A mecanum wheel rolls on a 97 mm circle and has nine barrel rollers between two flanges. Design the flange on the rover's side, for the front left and rear right wheels: 2,000 a year.

Datum: the axle, and the mid-plane where the flanges meet. The pins' middles lie in that plane, 39.75 mm from the axle. Each pin is square to its radius and at 45° to the axle, leaning anticlockwise towards a viewer on the rover's side. The rollers are 17.5 mm thick at the middle; their cores end 21.9 mm from it and need 0.4 mm of play. The pins are 3 mm thick, pushed in from this side and held here by a 3.2 mm long knurl.

The wheel's centre has a 17 mm hub, which passes through, and five 5.6 mm bosses on a 17.5 mm radius, one in line with a pin. They stand 0.8 mm past the mid-plane and have pilot bores for 2.9 mm tapping screws. The other flange's gate leaves a stub up to 0.6 mm high on that radius, 108° clockwise from the pin's boss, seen from the rover.

One roller may take 150 N.

Nine slanted lugs on a drum would be slow to machine, and 2,000 a year pay for a mould. Glass-filled nylon, PA6-GF30, is stiff and still lets the pins' knurls bite.

The lugs begin 22.3 mm from each pin's middle, which gives the 0.4 mm of play, and are 3.5 mm thick, enough for the knurl. Even if one lug takes the whole 150 N, the pressure in its hole is 150/(3 × 3.5) = 14 MPa. The lugs' crowns are flattened, so that they stay 1.6 mm inside the rolling circle. The pin holes are drilled in a jig; moulded at 45° they would need nine slanted cores.

The drum clears the rollers by 2 mm at the mid-plane, and its bore widens towards the open side for draft. Five pockets, 5.8 mm wide and 1 mm deep, locate on the bosses, with 3.2 mm screw holes through the 2.5 mm web. A 0.6 mm deep pocket takes the other flange's gate stub.

The part in build123d (millimetres):

```python
"""Inner flange right."""

from math import cos, radians, sin
from build123d import *

SHEET = 1.9
ROLLERS = 9
ROLLER_CIRCLE = 39.75
ROLLER_SLANT = 45
PIN_D = 3
PIN_SOCKET = 2
LUG_IN, LUG_OUT, LUG_R, LUG_ROOT, LUG_HEEL = 22.3, 25.8, 4.6, -10.5, (-6.5, 5.5)
LUG_CROWN = 3.2  # flatter than a half round, so that the lugs stay 1.6 mm inside the rolling circle
WHEEL_FACE = (LUG_OUT + LUG_R) * sin(radians(ROLLER_SLANT))
VALLEY_R, VALLEY_ANGLE, WHEEL_WALL = 35.5, 48, 2.5
DRUM_R, DRUM_BORE_R, DRUM_DRAFT, DISH_R = 29.3, 26.2, 0.3, 32.5
SPOKES = 5
CENTRE_FACE = 17.3
HUB_R = 8.5
WHEEL_BOSS_CIRCLE = 17.5
WHEEL_BOSS_D = 5.6
WHEEL_BOSS_END = -0.8
GATE_ANGLE, GATE_RELIEF_D, GATE_RELIEF_DEPTH = 108, 6, 0.6  # where the flanges meet, a pocket in each takes the other's sprue stub
ROLLER_PLANE = Plane((ROLLER_CIRCLE, 0, 0), (1, 0, 0), (0, sin(radians(ROLLER_SLANT)), cos(radians(ROLLER_SLANT))))


def at_z(z):
    return Plane.XY.offset(z)


def circle_of(radius, count, start=0, x=0, y=0):
    return [(x + radius * cos(radians(start + 360 * k / count)), y + radius * sin(radians(start + 360 * k / count))) for k in range(count)]


def outline(points, radius=0, plane=Plane.XY):
    """A polygon with its corners rounded."""
    with BuildSketch(plane) as sketch:
        Polygon(*points, align=None)
        if radius:
            fillet(sketch.vertices(), radius)
    return sketch.sketch


def holes(plane, points, diameter, depth=SHEET):
    """Drills the part in hand, depth to each side of the plane."""
    with BuildSketch(plane) as sketch:
        with Locations(*points):
            Circle(diameter / 2)
    extrude(sketch.sketch, depth, both=True, mode=Mode.SUBTRACT)


def turned(profile, mode=Mode.ADD):
    """Revolves (radius, z) points about z, into the part in hand."""
    revolve(outline(profile, plane=Plane.XZ), Axis.Z, mode=mode)


def rod(diameter, z0, z1, points=((0, 0),), mode=Mode.ADD):
    """Upright cylinders from z0 to z1, in the part in hand."""
    with Locations(*[(x, y, (z0 + z1) / 2) for x, y in points]):
        Cylinder(diameter / 2, abs(z1 - z0), mode=mode)


def tooth_points():
    """The corners of one tooth of a wheel's flange: root and tip of the lug on the face, its heel, and the valley before the next tooth."""
    lug = ROLLER_PLANE.offset(LUG_OUT)
    valley = Vector(*circle_of(VALLEY_R, 1, VALLEY_ANGLE)[0], WHEEL_FACE)
    return lug.from_local_coords((LUG_ROOT, -LUG_R)), lug.from_local_coords((0, -LUG_R)), lug.from_local_coords(LUG_HEEL), valley


def lug_outline():
    with BuildSketch() as lug:
        with BuildLine():
            Polyline((0, LUG_R), LUG_HEEL, (LUG_ROOT, -LUG_R), (0, -LUG_R))
            ThreePointArc((0, -LUG_R), (LUG_CROWN, 0), (0, LUG_R))
        make_face()
    return lug.sketch


def lug_planes(distance):
    return [Plane(Rot(0, 0, 360 * k / ROLLERS) * ROLLER_PLANE.offset(distance).location) for k in range(ROLLERS)]


def wheel_moulding(outer):
    """A drum and a dished saw-tooth flange with a lug for each roller."""
    root, tip, heel, valley = tooth_points()
    turns = [360 * k / ROLLERS for k in range(ROLLERS)]
    with BuildPart() as tooth:
        with BuildSketch(ROLLER_PLANE.offset(LUG_OUT)):
            add(lug_outline())
        extrude(amount=LUG_IN - LUG_OUT)
        gusset = Face(Wire.make_polygon([root, heel, valley]))
        extrude(gusset, WHEEL_WALL, dir=(0, 0, -1))
        extrude(gusset, LUG_OUT - LUG_IN, dir=-ROLLER_PLANE.z_dir)
    with BuildPart() as half:
        with BuildSketch(at_z(WHEEL_FACE)):
            Polygon(*[tuple(p.rotate(Axis.Z, a))[:2] for a in turns for p in (tip, root, valley)], align=None)
        extrude(amount=-WHEEL_WALL)
        turned([(0, 0), (DRUM_R - DRUM_DRAFT, 0), (DRUM_R, CENTRE_FACE - 1), (DISH_R + 0.7, WHEEL_FACE - WHEEL_WALL), (0, WHEEL_FACE - WHEEL_WALL)])
        with PolarLocations(0, ROLLERS):
            add(tooth.part)
        turned([(0, 0), (HUB_R + 0.1, 0), (HUB_R + 0.1, WHEEL_WALL), (DRUM_BORE_R - DRUM_DRAFT, WHEEL_WALL), (DRUM_BORE_R, CENTRE_FACE), (DISH_R, WHEEL_FACE), (0, WHEEL_FACE)], Mode.SUBTRACT)
        bosses = circle_of(WHEEL_BOSS_CIRCLE, SPOKES)
        rod(WHEEL_BOSS_D + 0.2, 0, WHEEL_WALL if outer else 0.2 - WHEEL_BOSS_END, bosses, Mode.SUBTRACT)
        holes(at_z(0), bosses, 3.2, WHEEL_WALL)
        rod(GATE_RELIEF_D, 0, GATE_RELIEF_DEPTH, circle_of(WHEEL_BOSS_CIRCLE, 1, -GATE_ANGLE), Mode.SUBTRACT)
    return half.part


outer = False
left_hand = False

with BuildPart() as half:
    add(wheel_moulding(outer))
    with BuildSketch(*lug_planes(LUG_IN)):
        Circle(PIN_D / 2)
    extrude(amount=PIN_SOCKET if outer else LUG_OUT - LUG_IN, mode=Mode.SUBTRACT)
    if left_hand:
        mirror(about=Plane.XZ, mode=Mode.REPLACE)

result = half.part
```
